- One cheek of the arm that pushes a pallet truck's load rollers down. Each of two arms has a cheek on either side of its roller bogie.
- Datum: the arm's pivot, y toward the fork tip, z up, arm folded.
- A flat bar crosses from cheek to cheek and butts on the inner faces: y from 48 to 68, z from -39 to 6.
- The bogie hangs on a 20 mm pin at (168.2, -25). In this plate's mid-plane the pin has an upright cross hole for a 5 x 35 roll pin.
- An 8 mm m6 dowel at (156.0, -1.1) stops the bogie from turning over.
- Room: z from -45 (floor clearance) to 12 (fork plate above).
- Load: 3.3 kN upward at the bogie pin.
- Wet floors and grit now and then. 800 a year.

This plate is a short cantilever from the cross bar to the bogie pin. With the arm folded, the bending at the bar's rear face is 3,300 x 100 = 330,000 N mm. A 15 mm plate about 49 high has a section modulus of 6,000 mm³, so it sees 55 MPa. S355 leaves plenty for kerbs and for rollers that scrub sideways.

The plate runs 8 mm past the bar in front and 3 below it, which gives the fillet welds a ledge. From there the outline goes taut to a boss of radius 18 at the pin. That boss is 36 high, so the 35 mm roll pin disappears inside it, and its underside stays 2 mm within the floor limit.

A small boss of radius 9 surrounds the dowel, whose hole is 7.97 wide for a press fit. The shape is laser cut and the 5 mm hole drilled from edge to edge. The dowel's hole is drilled and reamed, since a laser can't hold a press fit through 15 mm of plate. The pin's bore is reamed after welding, in line with the opposite cheek.

The part in build123d (millimetres):

```python
"""Arm side."""

import math
from build123d import *

Z = (0, 0, 1)
CUT = Mode.SUBTRACT


def polar(radius, angle, centre=(0, 0)):
    return centre[0] + radius * math.cos(math.radians(angle)), centre[1] + radius * math.sin(math.radians(angle))


LEVER_T = 15
ROLLER_D = 80
ARM = 170
ARM_PIN = (1155, 65)
END_BOSS = 18
BOGIE_PIN = (ARM_PIN[0] + math.sqrt(ARM**2 - (ARM_PIN[1] - ROLLER_D / 2) ** 2), ROLLER_D / 2)
BRIDGE_Y = 48
BRIDGE_Z = (-39, 6)
PIN_D = 20
ROLL_PIN = (5, 35)
BOGIE_H = 2 * END_BOSS
BOGIE_SWING = (-8, 62)
PEG_D = 8
PEG_AT = polar((BOGIE_H + PEG_D) / 2 / math.cos(math.radians(BOGIE_SWING[1] - BOGIE_SWING[0]) / 2), 90 + sum(BOGIE_SWING) / 2, BOGIE_PIN)  # keeps the bogie from turning over
PEG_SEAT = PEG_D - 0.03


def place(point, way=Z, x_dir=None):
    """A frame at point whose z axis runs along way."""
    return Plane(point, x_dir=x_dir, z_dir=way).location


def lever(*bosses):
    """The taut outline round bosses (x, y, radius), listed anticlockwise; radius 0 is a corner."""
    runs = []
    for (x0, y0, r0), (x1, y1, r1) in zip(bosses, bosses[1:] + bosses[:1]):
        out = math.degrees(math.atan2(y1 - y0, x1 - x0) - math.acos((r0 - r1) / math.hypot(x1 - x0, y1 - y0)))
        runs.append((polar(r0, out, (x0, y0)), polar(r1, out, (x1, y1)), out))
    with BuildSketch() as sketch:
        with BuildLine():
            for (x, y, r), before, after in zip(bosses, runs[-1:] + runs, runs):
                Line(*after[:2])
                if r:
                    ThreePointArc(before[1], polar(r, before[2] + (after[2] - before[2]) % 360 / 2, (x, y)), after[0])
        make_face()
    return sketch.sketch


def holes(diameter, points):
    """Round holes in the open sketch."""
    with Locations(*points):
        Circle(diameter / 2, mode=CUT)


def boss(diameter, length, points=((0, 0, 0),), way=Z, mode=Mode.ADD):
    """Cylinders that start at points and run along way."""
    with Locations(*(place(p, way) for p in points)):
        Cylinder(diameter / 2, length, align=(Align.CENTER, Align.CENTER, Align.MIN), mode=mode)


def bore(diameter, depth, points=((0, 0, 0),), way=Z):
    boss(diameter, depth, points, way, CUT)


def rel(point, origin):
    return point[0] - origin[0], point[1] - origin[1]


def roll_pin_hole(at=(0, 0), way=Z):
    """Through the plate from edge to edge, across the pin at (y, z)."""
    bore(ROLL_PIN[0], 160, [Vector(0, *at) - Vector(way) * 80], way)


cross_drilled = True

end, peg = rel(BOGIE_PIN, ARM_PIN), rel(PEG_AT, ARM_PIN)
with BuildPart() as part:
    with BuildSketch(Plane.YZ):
        add(lever((*end, END_BOSS), (*peg, 9), (BRIDGE_Y - 8, BRIDGE_Z[1], 0), (BRIDGE_Y - 8, BRIDGE_Z[0] - 3, 0)))
        holes(PIN_D, [end])
        holes(PEG_SEAT, [peg])
    extrude(amount=LEVER_T / 2, both=True)
    if cross_drilled:
        roll_pin_hole(end)

result = part.part
```
